A camera turret turns on a hollow 12 mm post that hangs through the deck. This gear drives the post. Count downward from the deck's underside. The upper bearing's inner ring, 12 mm bore and about 14.9 mm outside, ends at 0; the outer ring must not be touched. The post has a flat 0.5 mm deep, centred at 3. The pinion has 18 teeth of module 1, lies from 5.5 to 10.5, and its axis is 24 mm away. The room is 35 mm across and 11.5 deep. A fixed 3 mm stop pin hangs down to 5 at 14 mm from the post's axis, and something that turns with the post must meet it at each end of nearly a full turn, so that the leads can't wind up. Torque is 0.25 N m, 0.4 at peak, at 10 rpm. It's a closed, dry space. 40 a year.

The centre distance fixes the teeth: 2 × 24 / 1 − 18 = 30, so the gear is 32 mm across the tips, with 1.5 mm to the wall. At 0.4 N m the tooth force is 0.4 / 0.015 = 27 N, which is light for brass 5 mm wide. Brass also hobs cleanly.

The teeth lie from 5.5 to 10.5 mm, half a millimetre under the stop pin. Above them is a 20 mm hub, which passes 2.5 mm inside the pin. Its top half millimetre is turned down to 14.5 mm, so it touches only the bearing's inner ring.

An M3 thread runs through the hub at 3 mm, opposite the post's flat. I fit a set screw 10 mm long. It locks the gear, and its outer end stands out to 5.5 + 10 = 15.5 mm radius, where it meets the stop pin. The bore is reamed to 12.02 mm.

CAD program (CadQuery, mm):

```python
"""Pan gear. z runs up the post's axis from the deck's top; the deck's underside, from which the brief counts down, is at z = -8."""

from math import acos, cos, pi, radians, sin, tan
import cadquery as cq

SPINE_T = 8
B6801 = (12, 21, 5)
BACKLASH = 0.1
PAN_MODULE = 1
PAN_TEETH = 30
PAN_FACE = 5
PAN_GEAR_Z = -18.5
PAN_SCREW_Z = -11
EDGE = 0.15


def flank(module, teeth, steps=5):
    """(radius, half the tooth's angle) up a 20 degree involute flank."""
    pitch, involute = module * teeth / 2, lambda a: tan(a) - a
    base, root, tip = pitch * cos(radians(20)), pitch - 1.25 * module, pitch + module
    start = max(base, root)
    radii = [root] * (root < base) + [start + (tip - start) * k / steps for k in range(steps + 1)]
    return [(r, (pi * module - BACKLASH) / (4 * pitch) + involute(radians(20)) - involute(acos(min(base / r, 1)))) for r in radii]


def at(r, a):
    return (r * cos(a), r * sin(a))


def spur_outline(sketch, module, teeth):
    """A tooth points along +x."""
    side, step = flank(module, teeth), 2 * pi / teeth
    root, tip = side[0][0], side[-1][0]
    sketch = sketch.moveTo(*at(root, -side[0][1]))
    for k in range(teeth):
        mid = k * step
        up, down = [at(r, mid - a) for r, a in side], [at(r, mid + a) for r, a in side[::-1]]
        sketch = (
            sketch.spline(up[1:], includeCurrent=True)
            .threePointArc(at(tip, mid), down[0])
            .spline(down[1:], includeCurrent=True)
            .threePointArc(at(root, mid + step / 2), at(root, mid + step - side[0][1]))
        )
    return sketch.close()


PAN_TEETH_TOP = PAN_GEAR_Z + PAN_FACE
TIP_R = PAN_MODULE * (PAN_TEETH + 2) / 2
HUB_R = 20 / 2
HUB_TOP = -SPINE_T - 0.5
COLLAR_R = 14.5 / 2
BORE_R = (B6801[0] + 0.02) / 2

blank = (
    cq.Workplane("XZ")
    .polyline(
        [
            (BORE_R + EDGE, PAN_GEAR_Z),
            (TIP_R - EDGE, PAN_GEAR_Z),
            (TIP_R, PAN_GEAR_Z + EDGE),
            (TIP_R, PAN_TEETH_TOP - EDGE),
            (TIP_R - EDGE, PAN_TEETH_TOP),
            (HUB_R, PAN_TEETH_TOP),
            (HUB_R, HUB_TOP - EDGE),
            (HUB_R - EDGE, HUB_TOP),
            (COLLAR_R, HUB_TOP),
            (COLLAR_R, -SPINE_T - EDGE),
            (COLLAR_R - EDGE, -SPINE_T),
            (BORE_R + EDGE, -SPINE_T),
            (BORE_R, -SPINE_T - EDGE),
            (BORE_R, PAN_GEAR_Z + EDGE),
        ]
    )
    .close()
    .revolve(360, (0, 0, 0), (0, 1, 0))
)

# everything outside the teeth
gaps = spur_outline(
    cq.Workplane("XY", origin=(0, 0, PAN_GEAR_Z)).circle(PAN_MODULE * PAN_TEETH), PAN_MODULE, PAN_TEETH
).extrude(PAN_FACE)

# M3 set screw, through the hub's wall
screw_hole = cq.Workplane("YZ", origin=(HUB_R, 0, PAN_SCREW_Z)).circle(3 / 2).extrude(-4.5)

result = blank.cut(gaps).cut(screw_hole)
```
